- Closes the underside of a hollow aluminium motor mount that houses a speed controller of 70 x 40 x 20 mm.
- Datum: the motor's axis; x points outward along the arm.
- It lies in a recess 1.5 mm deep, 54 mm wide from x -53 to 51. Inboard of that the recess narrows to 37 mm at x -58.5.
- M2.5 threads wait at (47.5, ±23.5) and (-49.5, ±23.5).
- The controller runs warm and needs air from below. Its solder joints may touch the floor.
- The load is the controller's weight, with vibration.
- 800 a year; comes off for repairs.

Bare solder joints rule out metal. Phenolic laminate insulates, and 1.5 mm sheet fills the recess flush. It is routed to the mount's own outline, and its inboard edge stops at x -58.2, 0.3 mm short of the recess's end.

Air comes through eight slots of 32 x 3.2 mm and a 14 mm hole in the middle, together about 950 mm². The slots run along the arm in two groups of four, which leaves a band across the middle for the round hole.

Four 2.7 mm holes take the fixing screws at the corners, so the floor comes off without touching motor or arm. Four more of the same size, on a 22 x 20 mm pattern, lie round the centre hole.

CAD program (build123d, mm):

```python
"""Mount floor."""

from build123d import *

CLEAR = {2.5: 2.7, 3: 3.2, 5: 5.2}
THIN_T = 1.5
BARREL_D = 29
BARREL_R = BARREL_D / 2
MOUNT_W, MOUNT_X, MOUNT_NECK = 54, (-53, 51), -61
MOUNT_MID = sum(MOUNT_X) / 2
FLOOR_SCREWS, FLOOR_HOLE, FLOOR_BACK = (97, 47), 14, -58.5
FLOOR_SLOT, FLOOR_SLOT_PITCH, FLOOR_SPARES = (32, 3.2), (58, 10), (22, 20)


def pairs(x, y):
    return [(i * x, j * y) for i in (-1, 1) for j in (-1, 1)]


FLOOR_HOLES = [(MOUNT_MID + x, y) for x, y in pairs(FLOOR_SCREWS[0] / 2, FLOOR_SCREWS[1] / 2)]


def outline(points):
    """A polygon; a third number rounds that corner."""
    with BuildSketch(mode=Mode.PRIVATE) as shape:
        with BuildLine():
            Polyline(*[p[:2] for p in points], close=True)
        make_face()
        for x, y, *radius in points:
            if radius and radius[0]:
                fillet(shape.vertices().sort_by_distance((x, y, 0))[0], radius[0])
    return Sketch([f if f.normal_at().Z > 0 else -f for f in shape.sketch.faces()])


def mirrored(half):
    """An outline that is symmetric about X, from its upper half."""
    return outline(half + [(x, -y, *r) for x, y, *r in half[::-1]])


def holes(d, points):
    with BuildSketch(mode=Mode.PRIVATE) as pattern:
        with Locations(*points):
            Circle(d / 2)
    return pattern.sketch


back = FLOOR_BACK + 0.3
neck = BARREL_R + (MOUNT_W / 2 - BARREL_R) * (back - MOUNT_NECK) / (MOUNT_X[0] - MOUNT_NECK)
with BuildPart() as floor:
    with BuildSketch():
        add(mirrored([(MOUNT_X[1], MOUNT_W / 2, 1), (MOUNT_X[0], MOUNT_W / 2, 1), (back, neck, 1)]))
        with Locations((MOUNT_MID, 0)):
            Circle(FLOOR_HOLE / 2, mode=Mode.SUBTRACT)
            with GridLocations(*FLOOR_SLOT_PITCH, 2, 4):
                SlotOverall(*FLOOR_SLOT, mode=Mode.SUBTRACT)
            with GridLocations(*FLOOR_SPARES, 2, 2):
                Circle(CLEAR[2.5] / 2, mode=Mode.SUBTRACT)
        add(holes(CLEAR[2.5], FLOOR_HOLES), mode=Mode.SUBTRACT)
    extrude(amount=THIN_T)

result = floor.part
```
